This is the long side wall of a plinth, 1700 mm long and 198 mm high, that carries a palletizing robot; 400 are needed a year, and one shape should serve both sides. With x from the plinth's middle and z from the floor, steel cross ribs 6.35 mm thick meet it at x −170, 170, 380 and 577, a deck 12.7 mm thick lies flush with its top, and a 90 mm square steel beam joins it outside at x 805, z 147. A truck's fork, up to 160 × 60 mm, must enter between the last two ribs and below a cable duct at z 170, to lift the rear end with about 1.4 kN on each wall. An M12 × 1 light sensor must see a pallet only when its end has come within about 25 mm of its stop at x 760; the pallet's side is solid from z 106 to 150.

A flat wall with two openings is a plain laser part, cut from 6.35 mm S235 plate that welds well to ribs, deck and beam. The sensor's thread is tapped in a jig, and the coating comes after welding.

The fork opening is 185 × 78 mm, from x 386 to 571 and z 90 to 168, so a fork touches neither ribs nor duct. It leaves a strip 30 mm deep above. Taken alone, without the deck's help, that strip carries 1.4 kN over 185 mm at about 70 MPa. The corners have a 4 mm radius.

The sensor sits at x 740, 20 mm before the pallet's final place, and at z 128, in the middle of the solid band. Both openings go straight through, so the same plate fits either side.

CAD program (CadQuery, mm):

```python
"""Plinth side, drawn lying flat: x runs from the plinth's middle, y is the height above the floor (z in the brief), and z is the thickness."""

import cadquery as cq

PLINTH = dict(length=1700, height=198, fork=(386, 571, 90, 168), wall=6.35)  # plates
PALLET_SENSOR = (740, 128)  # x and z in each side wall: only a pallet that is pushed home to its stop covers it
SENSOR_THREAD = 12  # M12 x 1

x0, x1, z0, z1 = PLINTH["fork"]
wall = (
    cq.Workplane("XY")
    .center(0, PLINTH["height"] / 2)
    .rect(PLINTH["length"], PLINTH["height"])
    .extrude(PLINTH["wall"])
)
fork_opening = (  # opening for a truck's fork
    cq.Workplane("XY")
    .center((x0 + x1) / 2, (z0 + z1) / 2)
    .rect(x1 - x0, z1 - z0)
    .extrude(PLINTH["wall"])
    .edges("|Z")
    .fillet(4)
)
sensor_hole = cq.Workplane("XY").center(*PALLET_SENSOR).circle(SENSOR_THREAD / 2).extrude(PLINTH["wall"])

result = wall.cut(fork_opening).cut(sensor_hole)
```
